Four short belt conveyors stand end to end, 2,195 mm in all, and need a lengthwise member along each flank to unite them. Measure from the delivery end and from the belt's top.

The conveyors' side plates are 6 mm thick. Their deepest parts reach 215 mm below the belt, and their outer faces are 314 mm apart. Legs 40 mm square support the member from below at 220 and 1,950 mm; their tops are 235 mm below the belt.

Each member carries about 40 kg of conveyors. One of the two also holds a 40 kg electrical cabinet, centred 585 mm along and 235 mm outside the member's own middle. So it is twisted as well as bent.

All joints are permanent. Expect hot water and foam daily, and 40 pieces a year.

The twist decides the section. A 40 kg cabinet 235 mm out makes 92 Nm, which would wring an angle or channel. A closed box takes it easily: 92 Nm over 2 x 37² x 3 mm³ is 11 MPa.

So this is 40 x 40 x 3 mm stainless 304 box, the width of the legs. Standing on their tops, it covers from 235 to 195 mm below the belt. The side plates therefore overlap its inner face by 20 mm, enough for a weld.

In bending, conveyors and cabinet together give at most about 200 Nm between the legs, or 43 MPa.

It is sawn to 2,175 mm, 10 mm short of the conveyors at each end, which leaves room for welded end caps. It has no holes, so the inside stays dry.

The part in build123d (millimetres):

```python
"""Infeed rail.

The length runs along z, away from the delivery end, and y points up. The origin is the middle of the section
at the sawn end, 10 mm along from the conveyors' delivery end and 215 mm below the belt's top.
"""

from build123d import *

CUT = Mode.SUBTRACT
SHORT_L = 440
INFEED_L = 585
INFEEDS = 3
INFEED_RUN = SHORT_L + INFEEDS * INFEED_L
BOX_W, BOX_WALL = 40, 3


def box_section(w, h, wall, plane=Plane.XY):
    with BuildSketch(plane) as section:
        RectangleRounded(w, h, 2 * wall)
        RectangleRounded(w - 2 * wall, h - 2 * wall, wall, mode=CUT)
    return section.sketch


w = BOX_W
h = BOX_W
wall = BOX_WALL
length = INFEED_RUN - 20

with BuildPart() as p:
    extrude(box_section(w, h, wall), length)

result = p.part
```
